This is the tub that holds the power board in the back of a drone's body. Datum: frame centre at the top of its beams, x across, y rearward, z up.

The opening runs from x = -158 to 158 and from a bulkhead at y = 218 to a beam at y = 350. The beams are 40 mm wide, 80 mm deep and take M4 nuts on top. Nothing may hang below them. On top, 3 mm gusset plates reach over the opening's two rear corners; their inner edge there is an arc of 16 mm radius about x = ±142.2, y = 333.7.

The board is 150 x 96 x 3.2 mm, centred at y = 286, with M4 holes 138 by 84 mm apart. Its motor plugs leave sideways, 7.5 mm above its top, through 25 mm ports in the side beams at y = 278, z = -59. A bracket for the battery connector bolts to the tub's front with two M4 screws at x = ±40, z = -18, and mustn't sink when the battery is pushed on.

With leads the board weighs about 1 kg. Some water will get in. 1,000 a year.

Plugs and beam ports should line up, and that sets the depth. The tub reaches 76 mm below the beams' top, 4 mm short of their underside. With a 2.2 mm floor and 7 mm bosses, the plugs' centres come at z = -56, within 3 mm of the ports.

The tub is 308 by 122 mm and drops into the opening with 4 mm to spare at each side. Its corners are rounded to 10 mm, which clears the gusset plates by 0.4 mm; a smaller radius would soon hit them. Ears 3 mm thick rest on the side and rear beams and take four M4 screws. The four bosses have moulded holes for heat-set M4 inserts, so the board can be changed often.

It is moulded in PA6-GF30 with 1° of draft, which lets a plain two-part mould open upward. The 22 mm cable ports and the bracket's holes lie across that direction and are drilled afterwards. The bracket's holes are only 4.1 mm, so the connector cannot slip down under the battery. Two 4 mm drains let water out of the floor.

CAD program (OpenSCAD, mm):

```openscad
// Rear tray.

$fn = 96;
eps = 0.01;

SIDES = [1, -1];
DRAFT = 1;
CLEAR_4 = 4.5;  // ISO 273 clearance hole
RING_X = 198;
RING_Z = 548;
BEAM_W = 40;
BEAM_H = 80;
DECK = RING_Z + BEAM_H / 2;
PIVOT_Y = 254;
ARM_STEP = 33;  // the front arms lie this far above the ring's middle, the rear arms as far below
WINDOW_Y = 24;
WINDOW_Z = 14;
WINDOW_D = 22;
TRAY_WALL = 2.2;
REAR_TRAY = [308, 122, 76];
REAR_TRAY_Y = 288;
REAR_TRAY_EAR = [20, 46, 3];
REAR_TRAY_SCREWS = [[167, 254], [30, 359]];
DRAIN_D = 4;
REAR_DRAINS = [[135, REAR_TRAY_Y]];
BOSS_H = 7;
POWER_HOLES = [138, 84];
POWER_Y = 286;
POWER_Z = -REAR_TRAY[2] + TRAY_WALL + BOSS_H;
INLET_SCREW_X = 40;
BRACKET_SCREW_Z = -18;
BRACKET_HOLE = 4.1;  // close, so that the battery connector cannot slip down

// A rounded block that narrows by the draft from its top to its bottom.
module oblong(x0, x1, y0, y1, r, top, bottom) {
    h = top - bottom;
    hull()
        for (x = [x0 + r, x1 - r], y = [y0 + r, y1 - r])
            translate([x, y, bottom])
                cylinder(h = h, r1 = r - h * tan(DRAFT), r2 = r);
}

module about_y(points) {
    for (p = points, s = SIDES)
        translate([s * p[0], p[1], 0])
            children();
}

module four(spacing, y = 0) {
    for (sx = SIDES, sy = SIDES)
        translate([sx * spacing[0] / 2, y + sy * spacing[1] / 2, 0])
            children();
}

module insert_boss(floor_z, m) {
    r = m + 1.25;
    translate([0, 0, floor_z])
        difference() {
            translate([0, 0, -eps])
                cylinder(h = BOSS_H + eps, r1 = r, r2 = r - BOSS_H * tan(DRAFT));
            translate([0, 0, -1])
                cylinder(h = BOSS_H + 2, d = m + 1);
        }
}

module rear_tray_body(inset, over = 0) {
    x = REAR_TRAY[0] / 2 - inset;
    y = REAR_TRAY[1] / 2 - inset;
    oblong(-x, x, REAR_TRAY_Y - y, REAR_TRAY_Y + y, 10 - inset,
           REAR_TRAY_EAR[2] + over, inset - REAR_TRAY[2]);
}

module rear_tray_ears() {
    reach = REAR_TRAY_EAR[0];
    width = REAR_TRAY_EAR[1];
    t = REAR_TRAY_EAR[2];
    side_y = REAR_TRAY_SCREWS[0][1];
    end_x = REAR_TRAY_SCREWS[1][0];
    x = REAR_TRAY[0] / 2 + reach;
    y = REAR_TRAY_Y + REAR_TRAY[1] / 2 + reach;
    oblong(-x, x, side_y - width / 2, side_y + width / 2, 5, t, 0);
    oblong(-end_x - 12, end_x + 12, REAR_TRAY_Y, y, 5, t, 0);
}

module rear_tray_moulding() {
    difference() {
        union() {
            rear_tray_body(0);
            rear_tray_ears();
        }
        rear_tray_body(TRAY_WALL, eps);
        about_y(REAR_TRAY_SCREWS)
            translate([0, 0, -eps])
                cylinder(h = REAR_TRAY_EAR[2] + 2 * eps, d = CLEAR_4);
        about_y(REAR_DRAINS)
            translate([0, 0, -REAR_TRAY[2] - eps])
                cylinder(h = TRAY_WALL + 2 * eps, d = DRAIN_D);
    }
    four(POWER_HOLES, POWER_Y)
        insert_boss(POWER_Z - BOSS_H, 4);
}

// Cable windows in the side walls
module windows() {
    for (s = SIDES)
        translate([s * (RING_X - BEAM_W), PIVOT_Y + WINDOW_Y, RING_Z + WINDOW_Z - ARM_STEP - DECK])
            rotate([0, -s * 90, 0])
                cylinder(h = 12, d = WINDOW_D);
}

// Bracket screws, square to the drafted front wall
module bracket_screws() {
    depth = TRAY_WALL + 2;
    translate([0, REAR_TRAY_Y - REAR_TRAY[1] / 2, REAR_TRAY_EAR[2]])
        rotate([90 + DRAFT, 0, 0])
            for (s = SIDES)
                translate([s * INLET_SCREW_X, BRACKET_SCREW_Z - REAR_TRAY_EAR[2], 1 - depth])
                    cylinder(h = depth, d = BRACKET_HOLE);
}

difference() {
    rear_tray_moulding();
    windows();
    bracket_screws();
}
```
